An M8 × 1 shock absorber screws through an 11 mm aluminium cap and limits the swing of a pneumatic drive. Once set, it must be locked against the cap's outer face, and a fitter must be able to release it with a spanner. The absorber takes pushes of about 200 N at every stroke.

At its innermost setting only 3.3 mm of full thread stands out of the cap. Recesses for two screw heads begin 8 mm from the thread's axis, on either side. The machines run indoors, and 600 of these are needed each year.

A nut does this job, and the thread left outside the cap sets its height. At 3 mm it still sits wholly on full thread when the absorber is screwed right in, and it has three turns at 1 mm pitch.

I turn it from 10 mm hexagon bar in free-cutting steel, so the flats need no milling: the lathe drills, threads, chamfers and parts off. The finish is blackened.

Across its corners the nut measures 11.5 mm, a radius of 5.8 mm. It therefore bears on flat metal all round and stays 2.2 mm clear of the screw recesses. Both faces have chamfered corners, so either may lie against the cap.

The model, in FreeCAD:

```python
"""Stop nut."""

import math
import FreeCAD as App
import Part
from FreeCAD import Vector

STOP_NUT_AF, STOP_NUT_T = 10, 3


def half_section(outside, bore=0):
    """The half section of a turned piece, from its outside as (diameter, z)."""
    points = [Vector(0, bore / 2, outside[0][1])]
    points += [Vector(0, d / 2, z) for d, z in outside]
    points += [Vector(0, bore / 2, outside[-1][1]), points[0]]
    return Part.Face(Part.makePolygon(points))


def nut_section(af, height):
    corners = af / math.cos(math.radians(30))
    slope = (corners - af) / 2 * math.tan(math.radians(30))
    return [(af, 0), (corners, slope), (corners, height - slope), (af, height)]


d = 8
af = STOP_NUT_AF
height = STOP_NUT_T

radius = af / 2 / math.cos(math.radians(30))
corners = [
    Vector(radius * math.cos(math.radians(60 * i)), radius * math.sin(math.radians(60 * i)), 0)
    for i in range(6)
]
nut = Part.Face(Part.makePolygon(corners + [corners[0]])).extrude(Vector(0, 0, height))
turned = half_section(nut_section(af + 0.01, height), d).revolve(Vector(0, 0, 0), Vector(0, 0, 1), 360)
nut = nut.common(turned)

result = nut
Part.show(result)
```
